A toy quadcopter needs landing legs that its owner can fit, so that a small camera has room under the belly. One part serves each side, 200,000 a year. The origin is the aircraft's centre, at the height of the sockets' face; x runs fore and aft, y sideways.

- Sockets at (±24.7, 24.7) and (±29.7, 29.7), 7 mm deep, tapering from 2.7 to 2.55 mm, with mouths countersunk to 3.3 mm, 0.5 mm deep.
- Pilot holes for 1.7 x 5 mm screws at (±27, 27).
- The belly lies 2 mm below the face and must stand at least 30 mm off the floor.
- The aircraft weighs 1.3 N with its camera. It often lands on one leg first, on hard floors or grass.
- Our moulds open straight, with simple side pins.

Hard landings call for something that gives, so the skid is one polypropylene moulding: a round 3.8 mm rod bent into two legs and a runner. The legs lean out as they go down. The runner is 84 mm long, 46 mm from the centre line, and its underside is 39.9 mm below the sockets. That puts the belly 37.9 mm off the floor.

With the whole 1.3 N on one leg, the lever to its root is about 20 mm, and the rod sees 1.3 x 20.4 / 5.4 = 5 MPa. That is for standing; a landing asks more. Polypropylene yields at about 30 MPa, which the rod reaches at 30 x 5.4 / 20.4 = 8 N. The leg bends about 0.4 mm per newton, so by then it has taken up 8 x 3.2 / 2 = 13 N mm, as much as the whole aircraft gives up in coming down 10 mm. A harder landing that stays on one leg can leave it bent. Rod, foot and pegs need a drop test, and the rod must be thicker if it stays bent. It must then grow outward only, as the screw's 3.2 mm head clears it by just 0.3 mm.

Each foot is a 2 mm plate with two pegs, which stop it from turning, and a screw hole between them. The pegs taper with their sockets and have a lead-in, so they start easily and end close. The leg springs from the outer end of the foot, which leaves the screw reachable from below.

CAD program (CadQuery, mm):

```python
"""Skid. The right one as it is fitted, with the face of the sockets at z = 0; the left one is the same, turned round.
Each leg springs from the outer end of its foot, which has two pegs and a screw."""

import math
import cadquery as cq

PIN_DRAFT = 0.6
CLEAR_D = 1.9
LEAD_IN = 0.3
SOCKET_PAD_W = 5
SKID_PEGS_R = (35, 42)
SKID_PEG_D = 2.5
SKID_PEG_L = 7
SKID_SCREW_R = 38.2
SKID_D, SKID_FOOT_T, SKID_HIP_Z, SKID_KNEE, SKID_CORNER, SKID_BEND_R = 3.8, 2, -6, (35, 37, -13), (42, 46, -38), 5


def slope(degrees):
    return math.tan(math.radians(degrees))


def polar(r, degrees):
    return r * math.cos(math.radians(degrees)), r * math.sin(math.radians(degrees))


def skid_path():
    head = polar(SKID_PEGS_R[1], 45)
    return [(*head, -SKID_FOOT_T / 2), (*head, SKID_HIP_Z), SKID_KNEE, SKID_CORNER]


def skid_peg():
    """It fits its socket closely, with a cone at its root and a lead-in at its tip."""
    root, tip = SKID_PEG_D / 2 + SKID_PEG_L * slope(PIN_DRAFT), SKID_PEG_D / 2
    return (
        cq.Workplane("XZ")
        .polyline([(0, 0), (root + LEAD_IN, 0), (root, 0.5), (tip, SKID_PEG_L - 0.8), (tip - LEAD_IN, SKID_PEG_L), (0, SKID_PEG_L)])
        .close()
        .revolve(360, (0, 0), (0, 1))
    )


peg = skid_peg().val()
loop = cq.Wire.makePolygon(
    [*skid_path(), *((-x, y, z) for x, y, z in skid_path()[::-1])]
).fillet(SKID_BEND_R)
skid = cq.Workplane("XY", origin=skid_path()[0]).circle(SKID_D / 2).sweep(loop)

feet = (
    cq.Workplane("XY")
    .polarArray(sum(SKID_PEGS_R) / 2, 45, 90, 2)
    .slot2D(SKID_PEGS_R[1] - SKID_PEGS_R[0] + SOCKET_PAD_W, SOCKET_PAD_W)
    .extrude(-SKID_FOOT_T)
)
skid = skid.union(feet)

for r in SKID_PEGS_R:
    skid = skid.union(
        cq.Workplane("XY").polarArray(r, 45, 90, 2).eachpoint(lambda loc: peg.moved(loc))
    )

screws = (
    cq.Workplane("XY")
    .polarArray(SKID_SCREW_R, 45, 90, 2)
    .circle(CLEAR_D / 2)
    .extrude(-SKID_FOOT_T)
)
skid = skid.cut(screws)

result = skid
```
